Under the side frame of a crawler, the lower run of a toothed rubber track needs something to rest on when it is pushed up by a bump or soft ground; on firm ground nothing should touch. Take the frame's flat underside as datum. The tips of the track's teeth run 17.3 mm below it. Three 10 mm steel rods cross the space at mid-length and 75 mm either side, reaching 10.3 mm below the datum. There is 303 mm between the wheels and a free band 45 mm wide. A bump can press with about 950 N, while the track slides past in either direction. The part lies in sun, mud and grit, on an aluminium frame. We need 4,000 a year.

Sliding rubber and grit call for a slippery, tough face, so this is a moulded HDPE strip, 278 x 30 mm. At 14.8 mm thick it stands 2.5 mm clear of the teeth. Both ends ramp down by about 1.7 mm over 9 mm, so that a tooth arriving from either side rides up instead of catching.

The back is hollow, with a 4 mm face and 2.5 mm walls drafted for a plain mould. Three slots, 12 mm wide and 10.8 mm deep, bridge the rods with 0.5 mm to spare.

Four M4 button-head screws hold it. Their heads sit 8.3 mm below the sliding face, so wear doesn't reach them. HDPE grows far more than aluminium in the sun, so the holes are lengthened, by 0.7 mm each way at the outer screws.

The part in CadQuery (millimetres):

```python
"""Slide strip. z = 0 lies on the frame's underside, and z runs down toward the track; the wheels' axles lie FRAME_FLOOR above that underside."""

import math
import cadquery as cq

WHEEL_R = 52.5
TOOTH_H = 3
FRAME_FLOOR = 32.2
TIE_D = 10
TIE_DROP = 37.5
TIES = [(-75, -TIE_DROP), (0, -TIE_DROP), (75, -TIE_DROP), (0, TIE_DROP)]  # x, height over the axles
STRIP_L, STRIP_W, STRIP_WALL, STRIP_FACE, STRIP_RAMP, STRIP_SEAT, STRIP_DRAFT = 278, 30, 2.5, 4, 10, 4.3, 3
STRIP_CLEAR = 2.5  # over the track's teeth: on firm ground the wheels alone carry
STRIP_T = WHEEL_R - TOOTH_H - STRIP_CLEAR - FRAME_FLOOR
STRIP_SCREWS_X = (-110, -37.5, 37.5, 110)


def tan(degrees):
    return math.tan(math.radians(degrees))


def drafted(x, length, width, radius, height, draft):
    """A rounded block on z = 0, centred on x, whose sides lean in by draft degrees."""
    lean = height * tan(draft)
    low = cq.Sketch().rect(length, width).vertices().fillet(radius)
    high = cq.Sketch().rect(length - 2 * lean, width - 2 * lean).vertices().fillet(radius - lean)
    return (
        cq.Workplane("XY", origin=(x, 0, 0))
        .placeSketch(low, high.moved(cq.Location(cq.Vector(0, 0, height))))
        .loft(ruled=True)
    )


STRIP_TIES_X, STRIP_GAP = [x for x, z in TIES if z < 0], TIE_D + 2


def strip_screw_hole(x, d, z0, z1):
    """Oblong toward the ends, where the strip grows in the sun; widens by 1 degree from z0 to z1."""
    length = d + abs(x) / 75
    growth = 2 * (z1 - z0) * tan(1)
    return (
        cq.Workplane("XY", origin=(x, 0, z0))
        .slot2D(length, d)
        .workplane(offset=z1 - z0)
        .slot2D(length + growth, d + growth)
        .loft(ruled=True)
    )


def strip_skin():
    end = STRIP_L / 2
    # ramps for the track's teeth
    half = [(end + 1, -1), (end + 1, STRIP_T - 2), (end - STRIP_RAMP, STRIP_T), (end - STRIP_RAMP - 1, STRIP_T + 1)]
    ramps = (
        cq.Workplane("XZ")
        .polyline(half + [(-x, z) for x, z in reversed(half)])
        .close()
        .extrude(STRIP_W, both=True)
    )
    skin = drafted(0, STRIP_L, STRIP_W, 3, STRIP_T, STRIP_DRAFT).intersect(ramps)
    for x in STRIP_SCREWS_X:  # the heads lie deep under the sliding face
        skin = skin.cut(strip_screw_hole(x, 4.5, 0, STRIP_SEAT))
        skin = skin.cut(strip_screw_hole(x, 8.6, STRIP_SEAT, STRIP_T))
    return skin


def strip_room():
    deep = STRIP_T - STRIP_FACE
    edges = [-STRIP_L / 2, *[x + way * STRIP_GAP / 2 for x in STRIP_TIES_X for way in (-1, 1)], STRIP_L / 2]
    room = (
        cq.Workplane("XY")
        .pushPoints([(x, 0) for x in STRIP_TIES_X])
        .rect(STRIP_GAP, STRIP_W + 2)
        .extrude(deep, taper=STRIP_DRAFT)
    )
    posts = [strip_screw_hole(x, 13.4, 0, deep) for x in STRIP_SCREWS_X]
    for start, end, post in zip(edges[::2], edges[1::2], posts):
        chamber = drafted(
            (start + end) / 2,
            end - start - 2 * STRIP_WALL,
            STRIP_W - 2 * STRIP_WALL,
            4 - STRIP_WALL,
            deep,
            STRIP_DRAFT,
        )
        room = room.union(chamber.cut(post))
    return room


result = strip_skin().cut(strip_room())
```
